- A shelf that holds two cable sockets inside a robot, so that its wiring loom can be unplugged by hand. One hangs in the base and one in the arm.
- Datum: the face of an upright sheet wall, at the height of the shelf's top.
- Wall: two 4.5 mm holes, 40 mm apart, 14 mm below the datum. Its far side is where the screwdriver goes.
- Power socket: body 12 x 44 mm, M3 screws 52 mm apart, centred 42 mm from the wall.
- Signal socket: body 10 x 38 mm, M3 screws 46 mm apart, centred 64 mm from the wall. Both bodies hang 16 mm through the shelf.
- Push on either plug: 60 N downward.
- No loose nuts; there is no room for a second hand.
- 3,000 a year.

Both places take the same bracket: one strip of steel sheet, cut by laser, with a single bend. That needs no special tool.

The shelf is 76 mm deep and 64 mm wide, which leaves 6 mm beyond the centres of the outer M3 screws. The foot drops 22 mm to reach the wall's holes.

The weakest section runs across the power socket, where window and screw holes leave only 13.4 mm of width. Pushing the signal plug, 22 mm farther out, bends it with 60 × 22 = 1320 N mm. In 2.5 mm sheet that is 95 MPa, which DC01 bears.

All the screws go into threads tapped in the sheet itself, so no nut has to be held behind it. At 2.5 mm an M3 has five turns and an M4 three and a half, enough for sockets of 12 g and a hand's push. The windows are 0.6 mm larger than the socket bodies. The plate is zinc-plated.

The model, in build123d:

```python
"""Plug plate. A shelf of sheet for the two sockets of the loom. Its top lies on z = 0 and its foot on x = 0."""

import math
from build123d import *

SUPPORT_SHEET = 2.5
PLUG_PLATE, PLUG_PLATE_SCREWS = (76, 64, 22), [(-20, -14), (20, -14)]  # reach, width, height of the foot
LOOM_POWER, LOOM_SIGNAL = dict(reach=42, size=(12, 44), poles=20), dict(reach=64, size=(10, 38), poles=24)


def half_section(*points):
    """A profile of (radius, z), to be revolved about z."""
    return Face(Wire.make_polygon([(r, 0, z) for r, z in points]))


def level(z, down=False):
    """A plane at that height, on which holes go down; or up, if it looks down."""
    return Plane((0, 0, z), x_dir=(1, 0, 0), z_dir=(0, 0, -1 if down else 1))


def upright(x, way=1):
    """A plane across x that looks along way; its own x and y are y and z."""
    return Plane((x, 0, 0), x_dir=(0, way, 0), z_dir=(way, 0, 0))


def places(plane, spots):
    """Locations on a plane. The spots keep their signs when the plane is turned over."""
    return [plane.location * Pos(u * sum(plane.x_dir), v * sum(plane.y_dir)) for u, v in spots]


def window(plane, spot, size, corner, depth):
    with BuildSketch(places(plane, [spot])[0], mode=Mode.PRIVATE) as opening:
        RectangleRounded(*size, corner)
    extrude(opening.sketch, -depth, mode=Mode.SUBTRACT)


def sink(plane, spots, *profile):
    """Holes of that profile (radius, depth) into the face on the plane."""
    cutter = Solid.revolve(half_section((0, 0), *[(r, -depth) for r, depth in profile], *([(0, -profile[-1][1])] if profile[-1][0] else [])), 360, Axis.Z)
    add([place * cutter for place in places(plane, spots)], mode=Mode.SUBTRACT)


def drilled(plane, spots, diameter, depth):
    sink(plane, spots, (diameter / 2, 0), (diameter / 2, depth))


def loom_screws(kind, x=0):
    return [(x, side * (kind["size"][1] / 2 + 4)) for side in (-1, 1)]


(reach, width, foot), t = PLUG_PLATE, SUPPORT_SHEET
with BuildPart() as plate:
    with BuildSketch(Plane.XZ) as section:
        Polygon((0, 0), (0, -foot), (t, -foot), (t, -t), (reach, -t), (reach, 0), align=None)
        for radius, corner in ((2 * t, (0, 0)), (t, (t, -t))):
            fillet([v for v in section.vertices() if math.dist((v.X, v.Y), corner) < 0.01], radius)
    extrude(amount=width / 2, both=True)
    for kind in (LOOM_POWER, LOOM_SIGNAL):
        window(level(0), (kind["reach"], 0), [size + 0.6 for size in kind["size"]], 0.5, t)
        drilled(level(0), loom_screws(kind, kind["reach"]), 3, t)
    drilled(upright(t), PLUG_PLATE_SCREWS, 4, t)

result = plate.part
```
